This part closes a pneumatic gripper's cylinder, against a flat robot adapter. Heights count from its joint with the body; angles run counter-clockwise seen from the adapter.

- Body: 126 mm across, cylinder mouth 95.96, O-ring 97 x 1.5 in a recess 100 across. M5 threads on a 110 circle at 72, 108, 192, 228, 312 and 348°. A 3 mm pin there at 130° stands 3 high.
- Adapter: M10 screws on a 112 circle at 30, 150 and 270°; 6 mm dowels into the body at 0 and 180°. Air passes at x ±15, y -53, pluggable with M5.
- 8 mm switches enter from behind at radius 63, at 210 and 330°; two 4 mm ones at radius 54.4, 5 mm either side of 90°.
- The piston stops at height 0 on a face 36 across, with 5.2 kN. From there it slopes to -3.5 at 76 across.
- Pressure 8 bar; at most 8 mm above the joint; 600 a year.

The hardest case is the piston stopping on the cover's middle. I take 7075-T6 and a 6 mm plate. With 5.2 kN on a 36 mm face and support only at the 110 screw circle, the bending moment is about 1,000 N mm per mm, and 6 x 1,000 / 6² gives 167 MPa. The alloy carries that without help from the adapter.

The cover is turned in two chuckings, then notched, drilled and hard anodised. A 3 mm spigot centres it in the cylinder mouth. Its hollow follows the piston's slope about 0.5 mm away, so little air is wasted.

Countersunk holes put the M5 heads 0.2 below the adapter face. The dowel holes are 6.2, because the dowels must locate in the body. Two M5 threads take either plugs or direct air. Round notches of 14 mm and one 18 mm wide let the switches in from behind.

CAD program (build123d, mm):

```python
"""Rear cover."""

import math
from build123d import *

JAW_ANGLES = (90, 210, 330)
FLAT_ANGLES = (30, 150, 270)
BRACKET_ANGLES = JAW_ANGLES[1:]
MAGNET_ANGLE = JAW_ANGLES[0]
EDGE = 0.4
LEAD_IN = 0.3
THREAD_LEAD = 0.2
COAT = 0.02  # what hard anodising adds to each face of the housing and the rear cover
BARREL_D = 126
MOUTH_D = 96
MOUNT_PCD = 112
DOWEL_ANGLES = (0, 180)
COVER_PCD = 110
COVER_SCREW_ANGLES = tuple(a + side * 18 for a in JAW_ANGLES for side in (-1, 1))
COVER_SCREW = 5
COVER_PIN_ANGLE = 130
FEED_POINTS = ((15, -53), (-15, -53))  # where air passes between the adapter and the body
FEED_THREAD = 5
RECESS_CORNER = 3.5
SWITCH_R = 63
COVER_T = 6
SWITCH_NOTCH_D = 14
REED_NOTCH_W, REED_NOTCH_R = 18, 52
SPIGOT_D, SPIGOT_H = MOUTH_D - 0.04 - 4 * COAT, 3
STOP_FACE_D = 41  # the floor of the hollow that takes the piston's crown
MOUNT_CLEAR_D, DOWEL_CLEAR_D, COVER_CLEAR_D = 11, 6.2, 5.5
HEAD_SINK = 0.2  # countersunk heads lie below their face
CROWN_FOOT_D = 76
PIN_CLEAR_D = 3.1
SINK_RATIO = 2.24  # head of an ISO 10642 screw
DRILL_ANGLE = 140


def polar(r, angle):
    return r * math.cos(math.radians(angle)), r * math.sin(math.radians(angle))


def point_h(d):
    return d / 2 / math.tan(math.radians(DRILL_ANGLE / 2))


def spun(outline):
    """A body of revolution about z from its (r, z) outline."""
    with BuildPart(mode=Mode.PRIVATE) as body:
        with BuildSketch(Plane.XZ):
            with BuildLine():
                Polyline(*outline, close=True)
            make_face()
        revolve(axis=Axis.Z)
    return body.part


def hole(*steps, mouth=LEAD_IN, pointed=True, above=0):
    """The room of a hole that runs down from z = 0 through steps of (diameter, depth), with a chamfered mouth and a drill's point."""
    r = steps[0][0] / 2
    outline, top = [(0, above), (r + mouth + above, above)], mouth
    for d, depth in steps:
        outline += [(d / 2, -top), (d / 2, -depth)]
        top = depth
    outline.append((0, -top - pointed * point_h(steps[-1][0])))
    return spun(list(dict.fromkeys(outline)))


def cut(room, places):
    with Locations(*places):
        add(room, mode=Mode.SUBTRACT)


rim, spigot = BARREL_D / 2, SPIGOT_D / 2
with BuildPart() as cover:
    add(spun([(0, 0), (STOP_FACE_D / 2, 0), (CROWN_FOOT_D / 2, -SPIGOT_H), (spigot - EDGE, -SPIGOT_H), (spigot, EDGE - SPIGOT_H), (spigot, 0),
              (rim - LEAD_IN, 0), (rim, LEAD_IN), (rim, COVER_T - EDGE), (rim - EDGE, COVER_T), (0, COVER_T)]))

    # Notches that let the switches in from the rear
    with BuildSketch():
        with Locations(*[polar(SWITCH_R, a) for a in BRACKET_ANGLES]):
            Circle(SWITCH_NOTCH_D / 2)
        with PolarLocations(REED_NOTCH_R + REED_NOTCH_W / 2, 1, MAGNET_ANGLE):
            RectangleRounded(REED_NOTCH_W, REED_NOTCH_W, RECESS_CORNER)
    extrude(amount=COVER_T, mode=Mode.SUBTRACT)

    # Holes of the robot side, cover screws, cover pin and direct-feed ports
    sink = (SINK_RATIO * COVER_SCREW - COVER_CLEAR_D) / 2 + HEAD_SINK
    for d, mouth, points in ((MOUNT_CLEAR_D, LEAD_IN, [polar(MOUNT_PCD / 2, a) for a in FLAT_ANGLES]),
                             (DOWEL_CLEAR_D, LEAD_IN, [polar(MOUNT_PCD / 2, a) for a in DOWEL_ANGLES]),
                             (COVER_CLEAR_D, sink, [polar(COVER_PCD / 2, a) for a in COVER_SCREW_ANGLES]),
                             (PIN_CLEAR_D, LEAD_IN, [polar(COVER_PCD / 2, COVER_PIN_ANGLE)]),
                             (FEED_THREAD, THREAD_LEAD, FEED_POINTS)):
        cut(hole((d, COVER_T), mouth=mouth, pointed=False), [Pos(*p, COVER_T) for p in points])

result = cover.part
```
